The motorised lift on our positioning stage has one socket, and this part holds it upright at the end of the lift base. Datums are the base's top face, the socket's centre line and the front plane, where the base ends.

- Base: 4 mm thick and 44 mm wide here, reachable from below.
- Socket: high-density D-sub 15, centred 8 mm above the base. Its flange, 30.8 x 12.5 x 1 mm, lies against the front plane. The jack screws are M3, 25 mm apart. The body behind the flange is 19.2 x 10.6 mm and 7 mm deep.
- The socket arrives with its wires soldered on and is lowered in from above.
- The lift table moves over it. Its opening is 46 mm wide, and its upper edge comes down to 17 mm above the base.
- The motor is 26.5 mm behind the front plane; leave 15 mm for wires.

Plugging takes 45 N (15 contacts at 3 N). Clean-room air, isopropanol wipes. 300 a year.

The socket already has its wires on, so a closed window won't do. I mill a block of 6061, 44 x 16 x 8 mm, with a notch open at the top, and anodise it. At 16 mm high it passes under the upper edge of the table's opening with 1 mm to spare.

The notch is 20 mm wide and its floor is 2.3 mm up, which leaves 0.4 mm beside and below the socket's body. Its lower corners have a 2.5 mm radius for an end mill. The jack screws go into M3 threads right through the block, with 1 mm of metal between thread and notch.

Two M3 threads in the foot take screws from below. They sit 18 mm either side of centre, outboard of the jack screws. The 8 mm thickness gives the foot its stance: 45 N acting 8 mm up, over 4 mm from screw to edge, makes 90 N, or 45 N per screw. It also leaves 2.5 mm of metal in front of and behind each thread.

The part in FreeCAD (millimetres):

```python
"""Connector panel. z = 0 is the base's top face; x = 0 is the middle of the block's thickness, so the front plane is at x = 4."""

import FreeCAD as App
import Part
from FreeCAD import Vector

DOWN = Vector(0, 0, -1)
RIGHT = Vector(1, 0, 0)
PITCH = {2: 0.4, 2.5: 0.45, 3: 0.5, 4: 0.7, 5: 0.8, 6: 1}


def pm(size):
    return [-size, size]


DSUB = {9: (30.8, 25, 16.9), 15: (39.1, 33.3, 25.2)}  # IEC 60807 D-sub: flange, screw centres, shell
UPRIGHT_T = 8
PANEL_W = 44
PANEL_H = 16
PANEL_WINDOW = (20, 11.4, 2.5)

# Threads: mouths, the way these face, size, depth, through
PANEL_FEET = ([Vector(0, y, 0) for y in pm(18)], DOWN, 3, 5, False)
PANEL_JACKS = ([Vector(UPRIGHT_T / 2, y, PANEL_H / 2) for y in pm(DSUB[9][1] / 2)], RIGHT, 3, UPRIGHT_T, True)


def drill(part, *patterns):
    """Cuts hole patterns in the part; a blind thread is drilled two pitches deeper."""
    for points, out, d, depth, through in patterns:
        for p in points:
            part = part.cut(Part.makeCylinder(d / 2, depth, p, -out))
            if not through:
                part = part.cut(Part.makeCylinder((d - PITCH[d]) / 2, depth + 2 * PITCH[d], p, -out))
    return part


def panel_notch():
    """Open at the top, so that the connector goes in with its wires soldered on."""
    width, height, r = PANEL_WINDOW
    bottom = (PANEL_H - height) / 2
    box = Part.makeBox(UPRIGHT_T, width, PANEL_H + 3 - bottom, Vector(-UPRIGHT_T / 2, -width / 2, bottom))
    corners = [e for e in box.Edges if e.BoundBox.XLength > UPRIGHT_T / 2]
    return box.makeFillet(r, corners)


notch = panel_notch()
panel = Part.makeBox(UPRIGHT_T, PANEL_W, PANEL_H, Vector(-UPRIGHT_T / 2, -PANEL_W / 2, 0))
panel = panel.cut(notch)
panel = drill(panel, PANEL_JACKS, PANEL_FEET)

result = panel.removeSplitter()
Part.show(result)
```
